This rail holds a rubber safety edge, 584 mm long, across the front of a driverless vehicle, and lets it be replaced when worn. The edge's foot is 19.6 mm wide and 3.5 mm thick, with a neck 10.6 mm wide and 1.8 mm long, and its lead leaves the back 20 mm from one end.

From the middle of the rail, the skirt behind offers M4 threads at x = ±80 and ±240 on the centre line. The lead enters the skirt at x = 272, 2 mm above that line, through a grommet 11 mm across that stands 1.5 mm proud. Against an obstacle the vehicle pushes with up to 500 N. The yearly need is 100, and a tool may cost up to €5,000.

A worn edge should slide out lengthwise, so the rail is a C-shaped track with the same section all along. That suits an extrusion in 6063-T6: the die should stay within the tool budget, and milling two undercut lips over 584 mm would cost more work on every rail.

The section is 24 mm high and 10 mm deep, with 2 mm walls. Its channel is 20 mm high inside, for the 19.6 mm foot, and its mouth is 11 mm, for the 10.6 mm neck. The lips are 0.2 mm thicker than the neck is long, so the rubber grips them and friction keeps the edge in the open track; soapy water eases it in. Low button-head screws in the back wall end 4.2 mm from the skirt, so the foot passes over them.

The lead can't be threaded through a closed hole while the edge slides in. I cut a notch 12 mm high in the back wall, open at the end. The edge goes in with its lead trailing, and the lead comes home in the notch, which also clears the grommet.

The part in CadQuery (millimetres):

```python
"""Bumper rail."""

import cadquery as cq

BUMPER_L = 584
BUMPER_H = 24
BUMPER_Z = 42
EDGE_LEAD_X = 272
EDGE_LEAD_Z = 44
EDGE_NOTCH = 12
BUMPER_SCREWS = (-240, -80, 80, 240)
CLEAR = {2.5: 2.7, 3: 3.4, 4: 4.5, 5: 5.5, 6: 6.6, 8: 9, 10: 11}


def rail_section():
    """A track for the contact edge's foot; x points out from the skirt."""
    h = BUMPER_H / 2
    side = [(0, h), (10, h), (10, 5.5), (8, 5.5), (8, h - 2), (2, h - 2)]
    return side + [(x, -y) for x, y in side[::-1]]


def make_bumper_rail():
    rail = (
        cq.Workplane("YZ")
        .polyline(rail_section())
        .close()
        .extrude(BUMPER_L / 2, both=True)
        .edges("|X")
        .fillet(0.5)
    )
    screws = (
        cq.Workplane("XZ")
        .pushPoints([(x, 0) for x in BUMPER_SCREWS])
        .circle(CLEAR[4] / 2)
        .extrude(-2)
    )
    # the edge's lead leaves its trailing end, and comes home in this open notch without passing a screw
    notch = (
        cq.Workplane("XZ")
        .center(BUMPER_L / 2, EDGE_LEAD_Z - BUMPER_Z)
        .slot2D(BUMPER_L - 2 * EDGE_LEAD_X + EDGE_NOTCH, EDGE_NOTCH)
        .extrude(-2)
    )
    return rail.cut(screws).cut(notch)


result = make_bumper_rail()
```
